Frame of a hand-cranked yarn winder; it also keeps lint and fingers out of the drive. Datum: x = 0 at the back cover's outer face, spool toward −x; y = 0 mid-width; z = 0 table.

- Cover: seam at x = −11.5, outline 70 × 110 mm, top corners R22 (−y) and R33; screws at y 0, z 17 and 91.5.
- Base: joint at z = 9, reaching x = −102; 2.9 mm screws at (−42, 12.5), (−81, −13.5), (−37, −11.6), (−81, 18). The cover's lower screw also passes through an eye on the base, x −10.9 to −8.5.
- Round the first screw turns a bevel wheel, ø37.6 up to z 13.7, tapering to ø29.7 at z 14.8, bore 6.3, hub top z 15.2; round the second a yarn arm, bore 6.2, top z 20.9, with a loose ball 7 mm off its axis.
- Shafts along x: spindle ø6 at (y −13, z 88) between washers at x −40 and −28, rear bearing near x −9; crank ø6 at (0, 53.4), ending at −28; gear stub ø5 at (12.5, 19.1), ending at −38.
- Yarn ball: ø120 round the spindle.
- Knock: 50 N down at x = −127.5.
- 50,000 a year.

The shafts all run along x and enter from the cover's side, so the body is an ABS moulding drawn that way, with one slide for the hollow foot. Walls are 2.4 mm.

- **Spindle:** the knock puts 50 × 118/25 ≈ 235 N on the front bearing. A 12 mm long boss in a round nose spreads it to 235/(6 × 12) = 3.3 MPa, and crossed ribs tie the boss to the nose.
- **Foot:** its top at z = 25.5 leaves 2.5 mm under the full ball.
- **Posts:** four 6 mm posts hang from the foot's roof with 2.3 mm pilots for the screws. Two of them double as axles, so they have only half a degree of draft. Crossed gussets stiffen their roots.
- **Ball:** a ring on the roof, 13.5 to 16.6 mm across, stands over the loose ball and keeps it down.
- **Gear stub:** a block under the roof carries its blind bearing.

The part in FreeCAD (millimetres):

```python
"""Body."""

import FreeCAD as App
import Part
from FreeCAD import Vector
from math import copysign, cos, radians, sin, sqrt, tan

length, width, height = 102, 70, 110
wall, base_wall, root_r = 2.4, 2.2, 0.6
draft = 1
play = 0.25
end_play = 0.3
seam_x, front_x, nose_x, nose_d = -11.5, -31, -38.5, 42.6
split_z, foot_z, overhang = 9, 25.5, 0.15
near_r, far_r = 22, 33  # the upright's shoulders; the near one is centred on the spool
toe_r = 20
foot_r = 7
heel_r = 6
blend_r = 3.5
edge_r = 1.5
nose_r = 1
small_r = 0.5
ear_z, tail_x, shut_off = 7, -8, 0.5  # the stepped seam between cover and base
lip, lip_h, lip_play = 1.1, 2.2, 0.1
tie_z = 17
wells = {91.5: 10, tie_z: 4.5}  # height: depth of the cover's screw wells
channel_w = 21
mouth_x = tail_x - shut_off
spine_y = -(channel_w + base_wall) / 2
rib, rib_h, foot_ribs, rib_angle = 1.3, 4.2, (-52, -60), 60
window_d, window_z, window_drop = 38.6, 15.3, 1.2  # clears the bevel wheel
spool_y, spool_z = near_r - width / 2, height - near_r
post_d, hub_d, hub_top, boss_wall, gusset_l = 6, 9.6, 21.2, 1.6, 14
pilot_d = 2.3
recess_h = 2.7
post_z = recess_h + boss_wall
base_posts = [(-37, spine_y), (-81, 18)]
spur_m, drive_teeth, pinion_teeth, lay_teeth = 1, 59, 15, 14
bevel_face = 4
gear_x = -19
lay_w = 7
lead_in = 0.8
crank_z = spool_z - sqrt((spur_m * (drive_teeth + pinion_teeth) / 2) ** 2 - spool_y**2)
lay_centres, lay_angle = spur_m * (drive_teeth + lay_teeth) / 2, 290
lay_y, lay_z = lay_centres * cos(radians(lay_angle)), crank_z + lay_centres * sin(radians(lay_angle))
wheel_x = -42
wheel_at = (wheel_x, lay_y)
drive_hub, lay_hub = (-22.5, -12), (-27.8, gear_x + lay_w / 2)  # thrust faces
stub_d = 5
stub_x = -38
rod_d = 6
spindle_d = 6
bearing = (-40, -28)
pivot = (-81, -13.5)
slope, fine = tan(radians(draft)), tan(radians(draft / 2))  # bearings and pilots have half the draft


def along_x(y, z):
    """A place whose z runs along +x."""
    return Vector(0, y, z), Vector(1, 0, 0)


def along_z(x, y):
    """A place whose z runs along +z."""
    return Vector(x, y, 0), Vector(0, 0, 1)


def nearest(shape, x, y, z):
    """The edge whose centre is nearest to a point."""
    return min(shape.Edges, key=lambda e: e.CenterOfMass.distanceToPoint(Vector(x, y, z)))


def boss(place, d, tip, root, lean=slope):
    """A round boss along the place's z, d across at its tip and drafted toward its root."""
    origin, axis = place
    h = abs(root - tip)
    return Part.makeCone(d / 2, d / 2 + h * lean, h, origin + axis * tip, axis * copysign(1, root - tip))


def pilot(place, mouth, floor):
    """The core of a screw's pilot hole."""
    return boss(place, pilot_d - 2 * abs(floor - mouth) * fine, floor, mouth, fine)


def post(piece, place, d, tip, root, lean=slope):
    """Adds a boss that grows out of a wall, with a fillet round its root."""
    origin, axis = place
    middle = origin + axis * root
    reach = Vector(d, d, d) - axis * (d - 2 * root_r)
    box = App.BoundBox(*(middle - reach), *(middle + reach))
    piece = piece.fuse(boss(place, d, tip, root + copysign(root_r, root - tip), lean))
    return piece.makeFillet(root_r, [e for e in piece.Edges if box.isInside(e.BoundBox)])


def block(middle, u, v, rise):
    """A drafted block on a rectangular base; u and v are the base's half sides."""
    outlines = []
    for shrink, lift in ((0, Vector(0, 0, 0)), (rise.Length * slope, rise)):
        a, b = u * (1 - shrink / u.Length), v * (1 - shrink / v.Length)
        c = middle + lift
        outlines.append(Part.makePolygon([c + a + b, c - a + b, c - a - b, c + a - b, c + a + b]))
    return Part.makeLoft(outlines, True, True)


def upright(inset, to_x):
    """The upright's outline, drafted forward from the seam."""
    outlines = []
    for x in (seam_x, to_x):
        shrink = inset + (seam_x - x) * slope
        side, top = width / 2 - shrink, height - shrink
        near, far = near_r - shrink, far_r - shrink
        near_mid = Vector(x, near - side - near * sqrt(0.5), top - near + near * sqrt(0.5))
        far_mid = Vector(x, side - far + far * sqrt(0.5), top - far + far * sqrt(0.5))
        p = [Vector(x, y, z) for y, z in ((side, 0), (-side, 0), (-side, top - near),
                                          (near - side, top), (side - far, top), (side, top - far))]
        curves = [
            Part.LineSegment(p[0], p[1]),
            Part.LineSegment(p[1], p[2]),
            Part.Arc(p[2], near_mid, p[3]),
            Part.LineSegment(p[3], p[4]),
            Part.Arc(p[4], far_mid, p[5]),
            Part.LineSegment(p[5], p[0]),
        ]
        outlines.append(Part.Wire([c.toShape() for c in curves]))
    return Part.makeLoft(outlines, True, True)


def footprint(inset, to_x, z, shrink=0):
    """The outline of foot and base, which follows the upright's draft."""
    lean = radians(draft)

    def side(x):
        return width / 2 - inset + (x - seam_x) * slope - shrink / cos(lean)

    r = toe_r - inset - shrink
    back_x = to_x - shrink
    toe_x = inset - length + shrink + r
    toe_y = side(toe_x) - r / cos(lean)
    half = radians(135 + draft / 2)
    p = [
        Vector(back_x, side(back_x), z),
        Vector(toe_x - r * sin(lean), toe_y + r * cos(lean), z),
        Vector(toe_x + r * cos(half), toe_y + r * sin(half), z),
        Vector(toe_x - r, toe_y, z),
    ]
    q = [Vector(v.x, -v.y, v.z) for v in p]
    curves = [
        Part.LineSegment(p[0], p[1]),
        Part.Arc(p[1], p[2], p[3]),
        Part.LineSegment(p[3], q[3]),
        Part.Arc(q[3], q[2], q[1]),
        Part.LineSegment(q[1], q[0]),
        Part.LineSegment(q[0], p[0]),
    ]
    return Part.Wire([c.toShape() for c in curves])


def foot(inset, to_x, taper):
    """The foot under its sloping roof, rounded along the roof's edge."""
    outline = footprint(inset, to_x, split_z)
    if taper:
        top = footprint(inset, to_x, split_z + foot_z, foot_z * tan(radians(taper)))
        solid = Part.makeLoft([outline, top], True, True)
    else:
        solid = Part.Face(outline).extrude(Vector(0, 0, foot_z))
    roof = [(x, foot_z - max(inset, 0) + (x - front_x) * slope) for x in (-2 * length, 0)]
    points = [*roof, (0, 2 * height), (-2 * length, 2 * height), roof[0]]
    above = Part.Face(Part.makePolygon([Vector(x, -width, z) for x, z in points])).extrude(Vector(0, 2 * width, 0))
    solid = solid.cut(above)
    face = max(solid.Faces, key=lambda f: f.CenterOfMass.z)
    edges = sorted(face.Edges, key=lambda e: e.CenterOfMass.x)[:-1]
    return solid.makeFillet(foot_r - inset, edges)


def rebate():
    """Takes the cover's lip"""
    return upright(wall - lip - lip_play, seam_x - lip_h - end_play)


def cover_side():
    """All that lies behind the cover's seam, which steps round the body's heel and the base's tail."""
    heel_x = seam_x - heel_r
    bulge = (heel_r + 1 - sqrt((heel_r + 1) ** 2 - heel_r**2 / 2)) / sqrt(2)
    points = [
        Vector(x, -width, z)
        for x, z in [(heel_x, split_z), (heel_x + 0.1, ear_z), (tail_x - shut_off, ear_z - shut_off), (tail_x, 0),
                     (tail_x, -height), (length, -height), (length, 2 * height), (seam_x, 2 * height),
                     (seam_x, split_z + heel_r)]
    ]
    middle = Vector(heel_x + heel_r / 2 + bulge, -width, split_z + heel_r / 2 - bulge)
    heel = Part.Arc(points[-1], middle, points[0]).toShape()
    outline = Part.Wire(Part.makePolygon(points).Edges + [heel])
    return Part.Face(outline).extrude(Vector(0, 2 * width, 0))


inside_x, floor_x, roof_z = front_x + wall, nose_x + wall, foot_z - wall
spool, crank, lay = along_x(spool_y, spool_z), along_x(0, crank_z), along_x(lay_y, lay_z)
wheel = along_z(*wheel_at)

# the hollow of upright and nose
nose_hollow = boss(spool, nose_d - 2 * wall, floor_x, inside_x + root_r)
nose_hollow = nose_hollow.makeFillet(root_r, [nearest(nose_hollow, floor_x, spool_y, spool_z)])
gear_case = upright(wall, inside_x)
front = min(gear_case.Faces, key=lambda f: f.CenterOfMass.x)
gear_case = gear_case.makeFillet(root_r, sorted(front.Edges, key=lambda e: e.CenterOfMass.z)[1:])
gear_case = gear_case.fuse(nose_hollow)

# foot and nose blend into the front face, and the upright's outline trims them flush
body = Part.makeBox(-front_x, 2 * width, height, Vector(front_x, -width, split_z))
body = body.fuse(foot(-overhang, seam_x, 0)).removeSplitter()
joint = App.BoundBox(front_x - 1, -width / 2 - 1, split_z + 1, front_x + 1, width / 2 + 1, foot_z + 1)
body = body.makeFillet(blend_r, [e for e in body.Edges if joint.isInside(e.CenterOfMass)])
body = body.fuse(boss(spool, nose_d, nose_x, inside_x))
body = body.makeFillet(blend_r, [nearest(body, front_x, spool_y, spool_z)])
body = body.makeFillet(nose_r, [nearest(body, nose_x, spool_y, spool_z)])
body = body.common(upright(0, -length - 1))
body = body.makeFillet(edge_r, [nearest(body, front_x, width / 2, crank_z)])
body = body.cut(cover_side())
body = body.cut(rebate())
body = body.cut(gear_case)
body = body.cut(foot(wall, front_x, draft))

# bearings of spindle, crank and lay gear
body = post(body, spool, hub_d, bearing[0], nose_x)
body = post(body, spool, hub_d, bearing[1], floor_x)
body = post(body, crank, hub_d, drive_hub[0] - end_play, inside_x)
body = body.fuse(
    Part.makeCylinder((stub_d + wall) / 2, lay_hub[0] - end_play - front_x,
                      Vector(front_x, lay_y, lay_z), Vector(1, 0, 0))
)
stub_l = front_x + wall / 2 - wheel_x
body = body.fuse(
    block(Vector(wheel_x + stub_l / 2, lay_y, roof_z), Vector(stub_l / 2, 0, 0),
          Vector(0, stub_d / 2 + boss_wall, 0), Vector(0, 0, window_z - roof_z))
)

# ribs
for angle in (rib_angle, rib_angle + 90):
    c, s = cos(radians(angle)), sin(radians(angle))
    body = body.fuse(
        block(Vector(floor_x, spool_y, spool_z), Vector(0, c, s) * ((nose_d - wall) / 2),
              Vector(0, -s, c) * (rib / 2), Vector(rib_h, 0, 0))
    )
body = body.fuse(
    block(Vector(inside_x, 0, crank_z), Vector(0, (width - wall) / 2, 0),
          Vector(0, 0, rib / 2), Vector(rib_h, 0, 0))
)
rib_limit = foot(wall / 2, front_x, 0)
for x in foot_ribs:
    foot_rib = block(Vector(x, 0, roof_z), Vector(rib / 2, 0, 0),
                     Vector(0, width / 2, 0), Vector(0, 0, -1.5 * rib_h))
    body = body.fuse(foot_rib.common(rib_limit))

# bosses for the cover's screws; the lower one ends at the base's eye
for (z, depth), root in zip(wells.items(), (floor_x, inside_x)):
    end = mouth_x - wall if z == tie_z else -depth - boss_wall
    body = post(body, along_x(0, z), post_d, end, root, fine).cut(pilot(along_x(0, z), end, root))

# window for the bevel wheel
body = body.cut(boss(wheel, window_d, window_z - window_drop, split_z)).cut(
    boss(wheel, window_d - 2 * bevel_face, window_z, window_z - window_drop, bevel_face / window_drop)
)

# posts for the base's screws, on gussets; two of them carry the guide holder and the bevel wheel
for x, y in (pivot, *base_posts):
    body = post(body, along_z(x, y), post_d, post_z, roof_z, fine)
body = body.fuse(boss(wheel, post_d, post_z, roof_z, fine))
screws = [pivot, wheel_at, *base_posts]
for l, w in ((gusset_l, rib), (rib, gusset_l)):
    for x, y in screws:
        body = body.fuse(Part.makeBox(l, w, roof_z - hub_top, Vector(x - l / 2, y - w / 2, hub_top)))
for x, y in screws:
    body = body.cut(pilot(along_z(x, y), post_z, roof_z))

# a ring keeps the detent's ball in the rocker's pocket
ring_at = Vector(*pivot, hub_top)
ring = Part.makeCylinder(gusset_l / 2 + rib, roof_z - hub_top, ring_at)
body = body.fuse(ring.cut(Part.makeCylinder((gusset_l - small_r) / 2, roof_z - hub_top, ring_at)))

# the bearings' bores; only the spindle's goes through
for place, d, floor in ((spool, spindle_d, bearing[0]), (crank, rod_d, inside_x), (lay, stub_d, stub_x - 1)):
    body = body.cut(boss(place, d + play, floor, gear_x, fine))

# a lead-in at the mouth of the crank's bore
crank_mouth = drive_hub[0] - end_play
body = body.cut(boss(crank, rod_d + play, crank_mouth - lead_in, crank_mouth, 1))

result = body.removeSplitter()
Part.show(result)
```
